Insert that draws air into a propane burner and mixes it with the gas.

- It sits in a tube of 23 mm bore. Datum: the tube's front end, on the axis.
- A 1.2 mm gas jet points along the axis from 5.8 mm inside.
- Air enters through two side holes that end at 23.5 mm. Burner ports begin at 86 mm and total 324 mm2.
- The tube has a 4.5 mm hole on top at 42 mm, where an M4 screw must find a thread, and a 6 mm hole below at 62 mm for fixing the insert.
- The screw clamps a thin air sleeve outside and is reset now and then.
- Hot, and washed with the burner.
- 8,400 a year.

The room between air holes and ports is 62 mm, and the insert takes 50 of it, from 26 to 76 mm. Turned from stainless 304 bar to 22.6 mm, it slides into the tube and is plug welded through the lower hole; like metals weld and wash alike.

A 45 degree entry leads from 20 mm down to a 14 mm throat. That is 154 mm2, a little under half the port area. Behind the throat the bore opens to 18.4 mm over 36 mm, about 3.5 degrees a side, which slows the mixture gently before the ports.

The M4 thread lies 16 mm from the front, just behind the throat, where the wall is still 4.2 mm thick. That gives about six turns, which the tube's own thin wall could not. The screw is stainless too, and dry it would tend to seize in this hot thread and could no longer be reset. So it is fitted with high-temperature anti-seize paste, and gets fresh paste at each reset; the grill's manual has to say so. The throat and flare are turned first, then the entry cone from the other end.

The model, in CadQuery:

```python
"""Venturi. The origin is on the axis at its own front end, 26 mm behind the tube's; z runs back and y up."""

import cadquery as cq

LOCK_AT = 42
VENTURI_D, VENTURI_AT, VENTURI_L, THROAT, THROAT_FROM, THROAT_TO, FLARE = 22.6, 26, 50, 14, 3, 14, 18.4


def turned(*profile):
    """A round piece about z, from its (radius, z) corners."""
    return cq.Workplane("XZ").polyline(profile).close().revolve(360, (0, 0, 0), (0, 1, 0))


r, throat = VENTURI_D / 2, THROAT / 2
body = turned(
    (r, 0),
    (r, VENTURI_L),
    (FLARE / 2, VENTURI_L),
    (throat, THROAT_TO),
    (throat, THROAT_FROM),
    (throat + THROAT_FROM, 0),
)
lock = cq.Workplane("XZ").center(0, LOCK_AT - VENTURI_AT).circle(4 / 2).extrude(-VENTURI_D)  # M4; its screw goes in with high-temperature anti-seize paste

result = body.cut(lock)
```
